- Carries an inspection camera head on a robot's tool flange, beside the tool axis.
- Datum: tool face and tool axis. The face is ISO 9409-1-50-4-M6: four M6 threads on a 50 mm circle at 45°, and a 6 mm dowel at 0° that stands 6 mm proud. Behind the face a 62.96 mm register runs back 7 mm to a 77 mm body.
- The head's bracket has a flat back, 69 mm wide, square to the 0° direction and 35 mm from the axis. It reaches from 6 mm behind the tool face to 9 mm in front. Two holes for M4 screws lie 27 mm to each side, 1.5 mm in front of the tool face.
- The head weighs about 1 kg; allow 3 N m on the bracket's joint when the arm brakes.
- The head is taken off now and then; the camera is calibrated again after each refit.
- 400 a year.

This is a plate with holes from three sides, so I mill it from 6061 and anodise it. It is 15 mm thick: 5 mm reach back over the flange's register and 10 mm stand in front of the tool face.

The outline is half a 69 mm circle and half a rectangle, whose flat lies 35 mm out and matches the bracket's width. Two M4 threads go into that flat. With 6.5 mm from the screw line to the nearer edge of the contact, 3 N m pulls 460 N, shared by two screws.

The 63 mm recess centres the part with 0.04 mm of play. The dowel only sets the angle, so its hole is 6.1 mm; a tight one would fight the register. Seats 6.5 mm deep sink the M6 heads below the front and leave 3.5 mm of metal under them.

The part in build123d (millimetres):

```python
"""Camera adapter. z runs forward along the tool axis, with the tool face at z = 106; x points to 0°."""

import math
from dataclasses import dataclass
from build123d import *

FLANGE_REACH = 106  # height of the tool face; z = 0 is the wrist axis behind it
DOWEL_PLAY = 0.1  # in a hole that goes over a stock dowel while a second dowel or a close register engages; the dowel is tight in the other piece
POINT = 140  # drill point
PITCH = {2: 0.4, 2.5: 0.45, 3: 0.5, 4: 0.7, 5: 0.8, 6: 1.0, 8: 1.25}
CLEAR = {2: 2.4, 2.5: 2.9, 3: 3.4, 4: 4.5, 5: 5.5, 6: 6.6, 8: 9}
SUNK = 2.24  # ISO 10642 head over thread
CORNER = 3  # default radius in section(); this part uses none
CORNERS = (45, 135, 225, 315)  # angles of the flange screws
ISO_REGISTER = 63
ISO_CIRCLE = 50
ISO_SCREW = 6
ADAPTER_D, ADAPTER_Z = 69, (101, 116)
PLATE_X, PLATE_Z, PLATE_SCREWS = (35, 40), (100, 115), 27


def around(d, angles):
    return [(d / 2 * math.cos(math.radians(a)), d / 2 * math.sin(math.radians(a))) for a in angles]


def outline(corners):
    """Radius and z round a half section, from corners given as diameter, z and a chamfer."""
    points, out = [Vector(c[0] / 2, c[1]) for c in corners], []
    for k, (corner, p) in enumerate(zip(corners, points)):
        sides = (points[k - 1], points[(k + 1) % len(points)])
        out += [p + (q - p).normalized() * corner[2] for q in sides] if len(corner) > 2 else [p]
    return [(p.X, p.Y) for p in out]


def section(corners, rounded=(), radius=CORNER):
    """The sketch of a half section; the corners numbered in rounded get a radius."""
    with BuildSketch(Plane.XZ) as half:
        with BuildLine():
            Polyline(outline(corners), close=True)
        make_face()
        spots = [Vector(corners[k][0] / 2, corners[k][1]) for k in rounded]
        if spots:
            fillet([v for v in half.vertices() if any((Vector(v) - p).length < 1e-6 for p in spots)], radius)
    return half.sketch


def band(inside, outside, z0, z1, edge=0):
    return [(d, z, edge) if edge else (d, z) for d, z in ((inside, z0), (outside, z0), (outside, z1), (inside, z1))]


def turned(corners):
    with BuildPart() as piece:
        revolve(section(corners), Axis.Z)
    return piece.part


def top(z):
    return Plane.XY.offset(z)


def under(z):
    """A face that looks down; its x is the piece's."""
    return Plane((0, 0, z), x_dir=(1, 0, 0), z_dir=(0, 0, -1))


def side(angle, radius, z, x=0):
    """A face that looks outward from an upright axis; its x is the piece's z."""
    way = Vector(*around(2, [angle])[0])
    return Plane(way * radius + Vector(x, 0, z), x_dir=(0, 0, 1), z_dir=way)


@dataclass
class Holes:
    """Like holes in one face: drilled, tapped, reamed, or flat at the bottom."""

    name: str
    on: Plane
    at: list
    d: float
    depth: float
    kind: str = "drill"
    sink: float = 0
    pitch: float = 0
    past: float = 1  # how far the drill goes beyond the reamer

    lead = property(lambda h: h.pitch or PITCH[h.d])
    drill = property(lambda h: round(h.d - (h.lead if h.kind == "tap" else 0.2 * (h.kind == "ream")), 2))
    drilled = property(lambda h: h.depth + (2 * h.lead if h.kind == "tap" else h.past * (h.kind == "ream")))
    tip = property(lambda h: h.drilled + (h.kind != "flat") * h.drill / 2 / math.tan(math.radians(POINT / 2)))
    places = property(lambda h: [h.on.location * Pos(*p) for p in h.at])


def tapped(name, on, at, d, depth, pitch=0):
    return Holes(name, on, at, d, depth, "tap", pitch=pitch)


def cleared(name, on, at, screw, thickness, sunk=False):
    return Holes(name, on, at, CLEAR[screw], thickness + 0.5, sink=round(SUNK * screw, 2) * sunk)


def drill(*patterns):
    """Cuts the holes out of the piece that is being built."""
    for h in patterns:
        mouth = [(h.sink, 1), (h.sink, 0), (h.d, (h.d - h.sink) / 2)] if h.sink else [(h.d, 0)]
        floor = [(h.drill, -h.depth), (h.drill, -h.drilled)] if h.drilled > h.depth else []
        tool = turned([(0, mouth[0][1]), *mouth, (h.d, -h.depth), *floor, (0, -h.tip)])
        with Locations(*h.places):
            add(tool, mode=Mode.SUBTRACT)


PLATE_MIDDLE = (PLATE_Z[0] + PLATE_Z[1]) / 2
PLATE_SCREW_SPOTS = [(0, y) for y in (-PLATE_SCREWS, PLATE_SCREWS)]
ADAPTER_SEAT = ADAPTER_Z[1] - 6.5


def adapter_outline():
    with BuildSketch() as plan:
        Circle(ADAPTER_D / 2)
        Rectangle(PLATE_X[0], ADAPTER_D, align=(Align.MIN, Align.CENTER))
    return plan.sketch


def adapter_holes():
    screws = around(ISO_CIRCLE, CORNERS)
    return {
        "front": [cleared("flange screw holes", top(ADAPTER_Z[1]), screws, ISO_SCREW, ADAPTER_Z[1] - FLANGE_REACH), Holes("screw seats", top(ADAPTER_Z[1]), screws, 11, ADAPTER_Z[1] - ADAPTER_SEAT, "flat")],
        "back": [Holes("dowel hole", under(FLANGE_REACH), around(ISO_CIRCLE, [0]), ISO_SCREW + DOWEL_PLAY, 6.5, "ream")],
        "side": [tapped("bracket threads", side(0, PLATE_X[0], PLATE_MIDDLE), PLATE_SCREW_SPOTS, 4, 8.5)],
    }


with BuildPart() as adapter:
    extrude(top(ADAPTER_Z[0]) * adapter_outline(), amount=ADAPTER_Z[1] - ADAPTER_Z[0])
    revolve(section(band(0, ISO_REGISTER, ADAPTER_Z[0], FLANGE_REACH)), Axis.Z, mode=Mode.SUBTRACT)
    for patterns in adapter_holes().values():
        drill(*patterns)

result = adapter.part
```
